Needed: 2,000 a year of a part that hangs one gearmotor under a robot's deck, indoors. The datum is the centre of the gearbox's face; "forward" is toward the wheel. Millimetres.

- Gearbox: 37 across; six M3 threads, entered by 3 at most, on a 31 circle, two of them level with the centre. A 12 boss, 6 high, sits 7 up with the shaft.
- Motor: 36 across, ends 58 back.
- Deck: underside 27 up, edge 2 forward, 3.5 holes 15 to each side at 7, 18 and 30 back. Its holes 15 to each side, from 39 to 63 back, stay usable.
- Motor plug: snaps into an 8.5 square window, grip 2.4, facing sideways; centre 71 back, 15 up, 20 aside.
- Lowest point: 22 down.
- Loads: 2.5 N m about the shaft; 35 N forward and 17 N up at the floor, 40.5 down and 19 forward.
- Toe error: under 0.5 degrees.

An L of 2 mm S235 sheet does the job: a round-ended leg on the gearbox's face and a 40 mm foot under the deck. The leg's weakest section, level with the gearbox's centre, is 22.2 mm wide net. The floor loads put 1.72 N m there, or 116 MPa, half the yield.

The foot has four tapped M3 holes, so screws come from above without nuts. Screws in 3.5 mm holes could let the toe stray by about 0.8 degrees. Two half-sheared 3.2 mm pegs, 30 mm apart, hold it to about 0.4 when coated. They are why the blank is punched on a turret press and not laser cut.

The boss enters only the 12.3 mm round top of the keyhole; an 11 mm slot runs on below. A 13 mm tongue passes between the deck's open holes and ends in a bent lip with the plug's window. Sheet and powder coat together stay within the 2.4 mm grip.

The model, in build123d:

```python
"""Motor bracket. An L of sheet: the round-ended leg takes the gearbox, the foot lies under the deck, and the lip on its tongue holds the plug. The origin is the centre of the gearbox's face; y is up and z points forward, to the wheel."""

import math
from build123d import *

M3 = 3
M3_CLEAR = 3.4
FACE_CIRCLE, FACE_SCREWS = 31, 6
SHAFT_OFFSET = 7
BOSS_D = 12
BRACKET_W, BRACKET_T, BRACKET_BEND_R = 40, 2, 1.6
BRACKET_DROP = 27  # from the deck's underside to the gearbox's middle
BOSS_SEAT_D, BOSS_SLOT_W = BOSS_D + 0.3, 11  # a keyhole: the boss enters only its round top
FOOT_L, FOOT_CORNER = 40, 3
FOOT_PITCH_ACROSS, FOOT_PITCH_ALONG, FOOT_FIRST = 30, 23, 9
FOOT_HOLES = [(i * FOOT_PITCH_ACROSS / 2, BRACKET_T - FOOT_FIRST - k * FOOT_PITCH_ALONG) for i in (-1, 1) for k in (0, 1)]  # tapped M3
PEG_D, PEG_H, PEG_IN = 3.2, 1.2, 20  # two half-shears set the toe: coated, they have 0.1 a side in the deck's holes
PEGS = [(i * FOOT_PITCH_ACROSS / 2, BRACKET_T - PEG_IN) for i in (-1, 1)]
TONGUE_W, LIP_Z, LIP_H = 13, -71, 19  # a tongue runs on between the deck's rows of holes, and its lip holds the plug
EDGE_BREAK = 0.3
PLUG_W = 8.2
PLUG_H = 5.2
EAR_T = 0.7
EAR_GAP = 0.8
PLUG_PLAY = 0.15
WINDOW_W, WINDOW_H = PLUG_W + 2 * PLUG_PLAY, PLUG_H + 2 * (EAR_GAP + EAR_T + PLUG_PLAY)
PLUG_Y = 15  # above the motor's axis
BASE = (Align.CENTER, Align.CENTER, Align.MIN)


def polar(radius, angle):
    return radius * math.cos(math.radians(angle)), radius * math.sin(math.radians(angle))


OUTPUT_AT = (0, SHAFT_OFFSET)
FACE_SCREWS_AT = [polar(FACE_CIRCLE / 2, k * 360 / FACE_SCREWS) for k in range(FACE_SCREWS)]


def bent_strip(corner, along, down):
    """The section of a right-angled bend: from its outer corner one leg runs to x = along, the other to y = down."""
    x, y = corner
    with BuildSketch(mode=Mode.PRIVATE) as strip:
        Polygon((along, y - BRACKET_T), (x - BRACKET_T, y - BRACKET_T), (x - BRACKET_T, down), (x, down), corner, (along, y), align=None)
        fillet(strip.vertices().sort_by_distance((x - BRACKET_T, y - BRACKET_T))[0], BRACKET_BEND_R)
        fillet(strip.vertices().sort_by_distance(corner)[0], BRACKET_BEND_R + BRACKET_T)
    return strip.sketch


toe, top = BRACKET_T - FOOT_L, Plane.XZ.offset(-BRACKET_DROP)
with BuildPart() as bracket:
    with BuildSketch(Plane.ZY):
        add(bent_strip((BRACKET_T, BRACKET_DROP), toe, 0))
    extrude(amount=BRACKET_W / 2, both=True)
    fillet(bracket.edges().filter_by(Axis.Y).group_by(Axis.Z)[0], FOOT_CORNER)
    Cylinder(BRACKET_W / 2, BRACKET_T, align=BASE)  # round lower end
    with Locations((0, BRACKET_DROP, toe)):
        Box(TONGUE_W, BRACKET_T, toe - LIP_Z, align=(Align.CENTER, Align.MAX, Align.MAX))  # tongue
    with BuildSketch(Plane.XY.offset(LIP_Z)):  # the lip is flush with the foot's side, so that the gearmotor passes it
        add(bent_strip((BRACKET_W / 2, BRACKET_DROP), -TONGUE_W / 2, BRACKET_DROP - LIP_H))
    extrude(amount=TONGUE_W / 2, both=True)
    fillet([*bracket.edges().filter_by(Axis.X).filter_by_position(Axis.Y, BRACKET_DROP - LIP_H, BRACKET_DROP - LIP_H),
            bracket.edges().filter_by(Axis.Y).group_by(Axis.Z)[0].sort_by(Axis.X)[0]], FOOT_CORNER)
    with Locations((BRACKET_W / 2, PLUG_Y, LIP_Z)):
        Box(2 * BRACKET_T, WINDOW_H, WINDOW_W, mode=Mode.SUBTRACT)
    with BuildSketch():
        SlotCenterToCenter(2 * SHAFT_OFFSET, BOSS_SLOT_W, rotation=90)
        with Locations(OUTPUT_AT):
            Circle(BOSS_SEAT_D / 2)
        with Locations(*FACE_SCREWS_AT):
            Circle(M3_CLEAR / 2)
    extrude(amount=BRACKET_T, mode=Mode.SUBTRACT)
    with BuildSketch(top):
        with Locations(*FOOT_HOLES):
            Circle(M3 / 2)
    extrude(amount=BRACKET_T, mode=Mode.SUBTRACT)
    for face, mode in ((top, Mode.ADD), (top.offset(BRACKET_T), Mode.SUBTRACT)):  # each peg leaves a pit under it
        with BuildSketch(face):
            with Locations(*PEGS):
                Circle(PEG_D / 2)
        extrude(amount=-PEG_H, mode=mode)
    fillet(bracket.edges().group_by(Axis.Y)[-1], 2 * EDGE_BREAK)  # the pegs' rolled edges lead them in

result = bracket.part
```
